Housing for a thermal camera that a motor tilts from one side; 800 a year, outdoors, dry. Datum: tilt axis (x, toward the motor) at the roll axis (y, rearward); z up.

- Camera core: lens axis x = −6, front flush at y = −15.3. Face 17.3 mm square, 3 long; body 16.5 square; total 22. Its back has M1.6 threads on a 12 mm square and a connector, 8.6 mm wide when mated. Heat 0.7 W.
- Gyro board, 16.2 square, plugs in behind; its 6 mm screws also hold the core.
- Motor flange: 25.2 x 17.4, R2.1, seated at x = 5.2, centred on the axis; four M2 screws on 20.6 x 12.8. Cables enter at its centre and run back to the board.
- Balance disc, 16 x 1.5, from x = −16, centred at y = −1.5.
- Rear cover, 1 mm thick, at y = 14: M1.6 screws on 19 x 17.6 about x = −5.4.

Behind, a fixed cup begins 19.7 mm from the axis.

The core goes in from the front and the board from the rear, so the shell is a block with a pocket at each end and a 2 mm web between them. The web lies 22 mm behind the front face, which brings the core flush. One set of screws clamps board, web and core, and a 9 mm window passes the connector.

It is milled from 6061-T6, which also spreads the core's heat. Three slots in the top, 1.5 x 17 mm, let warm air out.

The balance disc has to sit in the wall farthest from the motor. A 16.1 mm hole is bored from the motor's side right across the pocket and ends 0.8 mm short of the outside; its end is the disc's seat. The same hole, with a 5 mm slot toward the rear, lets the cables in, and the flange covers both.

The flange sits in a 0.8 mm recess, and its screws find 2.5 mm of thread. The shell is 21.4 mm high, so its rear corners swing at 17.6 mm and the cover's at 18.4 mm, 1.3 mm clear of the cup.

The part in FreeCAD (millimetres):

```python
"""Head shell."""

import FreeCAD as App
import Part
from FreeCAD import Vector
from math import atan2, cos, degrees, radians, sin, sqrt

M16, M2, M25 = 1.6, 2, 2.5
CLEAR = {M16: 1.8, M2: 2.2, M25: 2.7}
EDGE = 0.2
LEAD = 0.3
TOOL_R = 1.6  # corners that a 3 mm cutter leaves
HEAD_LEFT, HEAD_RIGHT, HEAD_H, HEAD_R = -16.8, 6, 21.4, 2
HEAD_FRONT = -15.3
HEAD_BACK = 14
HEAD_W, HEAD_X = HEAD_RIGHT - HEAD_LEFT, (HEAD_LEFT + HEAD_RIGHT) / 2
FACET, FACET_ANGLE, FRONT_BEVEL = 3.2, 30, 0.3
LEDGE_W, LEDGE_L, LEDGE_DEPTH, LEDGE_R = 0.9, 4.1, 0.2, 1.05  # a shallow step along each facet
LENS_X = -6
CORE_W, CORE_R, CORE_PLAY, CORE_FACE_L = 17.3, 1.55, 0.1, 3
CORE_L = 22
CORE_BODY_R = 2.55
CORE_SCREW_PITCH = 12
SEAT_Y, SEAT_T, SEAT_WINDOW = HEAD_FRONT + CORE_L, 2, 9
HEAD_WALL = 1
COVER_SCREW_INSET, COVER_SCREW_DEPTH, COVER_BOSS_R = 1.9, 3.6, 1.7
VENT_W, VENT_L, VENT_Y, VENT_PITCH, VENTS = 1.5, 17, -3, 3, 3
FLANGE_L = 25.2
FLANGE_H = 17.4
FLANGE_R = 2.1
FLANGE_SUNK = 0.8
FLANGE_PLAY = 0.1
FLANGE_SCREW_PITCH = (20.6, 12.8)
WEIGHT_D = 16
WEIGHT_X = -16
WEIGHT_Y = -1.5
SIDE_HOLE_D, SIDE_SLOT_W, SIDE_SLOT_END = WEIGHT_D + 0.1, 5, 11.8  # the way of the weight and the cable into the head
SEAM = 0.15


def four(pitch, centre=(0, 0)):
    return [(centre[0] + i * pitch[0] / 2, centre[1] + j * pitch[1] / 2) for i, j in ((1, 1), (-1, 1), (-1, -1), (1, -1))]


CORE_SCREWS = four((CORE_SCREW_PITCH, CORE_SCREW_PITCH), (LENS_X, 0))
COVER_SCREWS = four((HEAD_W - 2 * COVER_SCREW_INSET, HEAD_H - 2 * COVER_SCREW_INSET), (HEAD_X, 0))
SIDE_SLOT_X = LENS_X + (CORE_W + CORE_PLAY - CORE_BODY_R) / 2


def across_head(y):
    """The matrix to a plane across the lens axis; its Z points forward."""
    return App.Placement(Vector(0, y, 0), App.Rotation(Vector(1, 0, 0), 90)).toMatrix()


def outline(arcs):
    """A closed wire of arcs (centre, radius, start angle, end angle) and the lines between them."""
    points = [
        [Vector(x + r * cos(radians(t)), y + r * sin(radians(t)), 0) for t in (start, (start + end) / 2, end)]
        for (x, y), r, start, end in arcs
    ]
    edges = []
    for before, now in zip(points[-1:] + points[:-1], points):
        if (now[0] - before[2]).Length > 1e-6:
            edges.append(Part.LineSegment(before[2], now[0]).toShape())
        edges.append(Part.Arc(*now).toShape())
    return Part.Wire(edges)


def rounded(width, height, radius, centre=(0, 0)):
    """A rectangle with rounded corners."""
    centres = four((width - 2 * radius, height - 2 * radius), centre)
    return outline([(c, radius, 90 * k, 90 * k + 90) for k, c in enumerate(centres)])


def pad(wire, length):
    return Part.Face(wire).extrude(Vector(0, 0, length))


def strip(width, start, end, radius):
    """A rounded strip along X."""
    return rounded(end - start, width, radius, ((start + end) / 2, 0))


def lead_in(plan, mouth, z):
    """The chamfer at the mouth of a pocket, from the mouth at z = 0 to the pocket's plan at z."""
    return Part.makeLoft([plan.translated(Vector(0, 0, z)), mouth], True, True)


def flange_plan(play=0):
    return rounded(FLANGE_L + play, FLANGE_H + play, FLANGE_R + play / 2)


def head_room(play=0):
    """The room behind the core's seat, between the cover screws' bosses."""
    left, right, half = HEAD_LEFT + HEAD_WALL + play, LENS_X + (CORE_W + CORE_PLAY) / 2 - play, HEAD_H / 2 - HEAD_WALL - play
    r, boss_r = TOOL_R - play, COVER_BOSS_R + play
    boss_x, boss_y = COVER_SCREWS[1]
    # centres of the corners between the boss and the two walls
    top_y = half - r
    top_x = boss_x + sqrt((boss_r + r) ** 2 - (top_y - boss_y) ** 2)
    side_x = left + r
    side_y = boss_y - sqrt((boss_r + r) ** 2 - (side_x - boss_x) ** 2)
    to_top = degrees(atan2(top_y - boss_y, top_x - boss_x))
    to_side = degrees(atan2(side_y - boss_y, side_x - boss_x))
    upper = [
        ((right - r, half - r), r, 0, 90),
        ((top_x, top_y), r, 90, 180 + to_top),
        ((boss_x, boss_y), boss_r, to_top, to_side),
        ((side_x, side_y), r, 180 + to_side, 180),
    ]
    lower = [((x, -y), radius, -end, -start) for (x, y), radius, start, end in reversed(upper)]
    return outline(upper + lower)


def core_pocket(radius, play=CORE_PLAY):
    return rounded(CORE_W + play, CORE_W + play, radius + play / 2, (LENS_X, 0))


def corner_ledges():
    """The steps along the four facets, from z = 0 down."""
    short = FACET + LEDGE_W * 2 ** 0.5 - LEDGE_L
    inward = [(-HEAD_R, -HEAD_R), (LEDGE_L, -HEAD_R), (LEDGE_L, short), (short, LEDGE_L), (-HEAD_R, LEDGE_L)]
    ledges = []
    for i, j in four((2, 2)):
        points = [Vector(HEAD_X + i * (HEAD_W / 2 - a), j * (HEAD_H / 2 - b), 0) for a, b in inward]
        ledge = pad(Part.makePolygon(points + points[:1]), -LEDGE_DEPTH)
        ledges.append(ledge.makeFillet(LEDGE_R, [e for e in ledge.Edges if e.BoundBox.ZLength > LEDGE_DEPTH / 2]))
    return ledges


front, back = across_head(HEAD_FRONT), across_head(HEAD_BACK)
# the right side: X along the head's Y, Y up, Z outward
side = App.Placement(Vector(HEAD_RIGHT, 0, 0), App.Rotation(Vector(1, 1, 1), 120)).toMatrix()

shell = pad(rounded(HEAD_W, HEAD_H, HEAD_R, (HEAD_X, 0)), HEAD_BACK - HEAD_FRONT).transformed(back)
shell = shell.makeChamfer(FRONT_BEVEL, [e for e in shell.Edges if e.BoundBox.YMax < HEAD_FRONT + 0.01])

# a facet across each front corner
for x, z in four((HEAD_W - FACET, HEAD_H - FACET)):
    out = Vector(x / abs(x), 0, z / abs(z)).normalize()
    normal = out * cos(radians(FACET_ANGLE)) - Vector(0, sin(radians(FACET_ANGLE)), 0)
    place = App.Placement(Vector(HEAD_X + x, HEAD_FRONT, z), App.Rotation(Vector(0, 0, 1), normal))
    shell = shell.cut(Part.makeBox(20, 20, 10, Vector(-10, -10, 0)).transformed(place.toMatrix()))
for ledge in corner_ledges():
    shell = shell.cut(ledge.transformed(front))

# the core goes in from the front, onto its seat
for radius, depth in ((CORE_R, CORE_FACE_L + EDGE), (CORE_BODY_R, CORE_L)):
    shell = shell.cut(pad(core_pocket(radius), -depth).transformed(front))
shell = shell.cut(lead_in(core_pocket(CORE_R), core_pocket(CORE_R, CORE_PLAY + 2 * SEAM), -SEAM).transformed(front))
shell = shell.cut(pad(head_room(), HEAD_BACK - SEAT_Y - SEAT_T).transformed(back))
shell = shell.cut(lead_in(head_room(), head_room(-LEAD), LEAD).transformed(back))
shell = shell.cut(pad(rounded(SEAT_WINDOW, SEAT_WINDOW, TOOL_R, (LENS_X, 0)), -SEAT_T).transformed(across_head(SEAT_Y)))
for x, z in CORE_SCREWS:
    shell = shell.cut(Part.makeCylinder(CLEAR[M16] / 2, SEAT_T, Vector(x, SEAT_Y, z), Vector(0, 1, 0)))
for x, z in COVER_SCREWS:
    shell = shell.cut(Part.makeCylinder(M16 / 2, COVER_SCREW_DEPTH, Vector(x, HEAD_BACK, z), Vector(0, -1, 0)))

# the pitch flange's recess and screws, the cable's way, and the side hole that ends as the weight's seat
shell = shell.cut(pad(flange_plan(FLANGE_PLAY), -FLANGE_SUNK).transformed(side))
shell = shell.cut(lead_in(flange_plan(FLANGE_PLAY), flange_plan(FLANGE_PLAY + 2 * SEAM), -SEAM).transformed(side))
shell = shell.cut(pad(strip(SIDE_SLOT_W, 0, SIDE_SLOT_END, TOOL_R), SIDE_SLOT_X - HEAD_RIGHT).transformed(side))
for y, z in four(FLANGE_SCREW_PITCH):
    shell = shell.cut(Part.makeCylinder(M2 / 2, HEAD_RIGHT - SIDE_SLOT_X, Vector(HEAD_RIGHT, y, z), Vector(-1, 0, 0)))
shell = shell.cut(Part.makeCylinder(SIDE_HOLE_D / 2, HEAD_RIGHT - WEIGHT_X, Vector(HEAD_RIGHT, WEIGHT_Y, 0), Vector(-1, 0, 0)))
for i in range(VENTS):
    x, reach = LENS_X + (i - (VENTS - 1) / 2) * VENT_PITCH, (VENT_L - VENT_W) / 2
    vent = outline([((x, VENT_Y + reach), VENT_W / 2, 0, 180), ((x, VENT_Y - reach), VENT_W / 2, 180, 360)])
    shell = shell.cut(pad(vent, -HEAD_H / 4).translated(Vector(0, 0, HEAD_H / 2)))

result = shell.removeSplitter()
Part.show(result)
```
